Please design the cover that closes the side opening of a robot's base and carries its connectors. Take the opening's centre as datum, x to the right as seen from outside and y up.

The opening is 66 wide and 146 high, in a flat face that reaches 49 mm to each side, 82 up and down. M4 threads stand at x = ±40, y = ±22 and ±66. A soft gasket lies between.

Through the cover go a 200 V power socket (M40 x 1, nut 46 across flats), a signal socket (M25 x 1, nut 29) and an air fitting (M10 x 1, nut 13). The base is earthed. Inside, a 60 x 52 circuit board stands on M3 posts, 52 x 44 apart. Outside sits a battery holder. From its own middle it has M3 screws at (-16, -15) and (12, 15), and a 6.6 mm lead bush at (-4, 16).

Plugs are pushed in by hand. Expect coolant mist. We need 400 a year.

The plate has to seal an opening and hold five things, all on one flat sheet. I laser-cut it from 4 mm 5052 aluminium, then tap it, and powder coat it with the M3 threads plugged and one spot masked for the earth.

At 92 x 162 mm it overlaps the opening by 13 mm at the sides and 8 mm at the ends, and stays on the flat face. Eight 4.5 mm holes match the base's threads. They are 44 mm apart up each side, which spreads the pressure on the gasket.

The power socket sits high, at (5, 48), with the signal socket at (-14, 9) and the air fitting at (22, 6). Each hole is 0.4 mm over its thread. That leaves the lower half for the board, centred at (0, -45), with the battery holder outside it at (4, -31) and a 7 mm hole for its lead.

The power socket's nut must be tightened with a flat upward, which clears the top of the opening by 2 mm. It is 53 mm across its corners, and a corner pointing up would catch the edge by 1.6 mm and hold the plate off its gasket. The hole is round, so socket and nut can be turned together.

The posts and the holder screw straight into the plate: 4 mm gives an M3 thread eight turns, so no nuts are needed behind the board. These threads go right through, so posts and screws are fitted with thread locker, which also keeps the mist out.

Coating and gasket insulate the plate from the base, and a fault at the power socket could make it live. So a 9 mm spot round the M4 hole at (40, 66), the nearest to that socket, stays free of coating on the outside. The screw there gets an 8 mm serrated washer and no thread locker, and so ties the plate to the earthed base. I ask the base's designer to keep the thread under it free of paint. A dab of lacquer over the tightened screw keeps coolant off the bare metal.

The model, in FreeCAD:

```python
"""Connector plate."""

import FreeCAD as App
import Part
from FreeCAD import Vector


def paired(points):
    """The points and their mirror images about the first axis."""
    return [(x, side * y) for x, y in points for side in ((1, -1) if y else (1,))]


def within(origin, points):
    return [(origin[0] + x, origin[1] + y) for x, y in points]


CLEAR = {3: 3.4, 4: 4.5, 5: 5.5, 6: 6.6, 10: 11}
PANEL_SIZE = (92, 162)
PANEL_THICK = 4
PANEL_SCREWS = paired([(40, 66), (-40, 66), (40, 22), (-40, 22)])  # round the first, a 9 mm spot stays uncoated outside, for the earth
SOCKETS, POWER_SOCKET_D, SIGNAL_SOCKET_D = [(5, 48), (-14, 9)], 40, 25
AIR_INLET_AT, AIR_INLET_D = (22, 6), 10
BOARD_AT = (0, -45)
BOARD_HOLES = paired([(26, 22), (-26, 22)])
CELL_AT = (4, -31)
CELL_SCREWS = [(-16, -15), (12, 15)]
CELL_LEAD_AT = (-4, 16)
CELL_BUSH = (7, PANEL_THICK + 1)  # takes the holder's two leads through the plate: hole, length


def drills(d, points):
    """Cylinders that pass right through the plate."""
    return [Part.makeCylinder(d / 2, PANEL_THICK + 2, Vector(x, y, -1)) for x, y in points]


BOARD_POSTS = within(BOARD_AT, BOARD_HOLES)

width, height = PANEL_SIZE
blank = Part.makeBox(width, height, PANEL_THICK, Vector(-width / 2, -height / 2, 0))
corners = [e for e in blank.Edges if e.BoundBox.ZLength > PANEL_THICK / 2]
blank = blank.makeFillet(5, corners)

cuts = (
    drills(CLEAR[4], PANEL_SCREWS)
    + drills(POWER_SOCKET_D + 0.4, SOCKETS[:1])
    + drills(SIGNAL_SOCKET_D + 0.4, SOCKETS[1:])
    + drills(AIR_INLET_D + 0.4, [AIR_INLET_AT])
    + drills(CELL_BUSH[0], within(CELL_AT, [CELL_LEAD_AT]))
    # standoff and cell holder threads
    + drills(3, BOARD_POSTS + within(CELL_AT, CELL_SCREWS))
)

result = blank.cut(cuts)
Part.show(result)
```
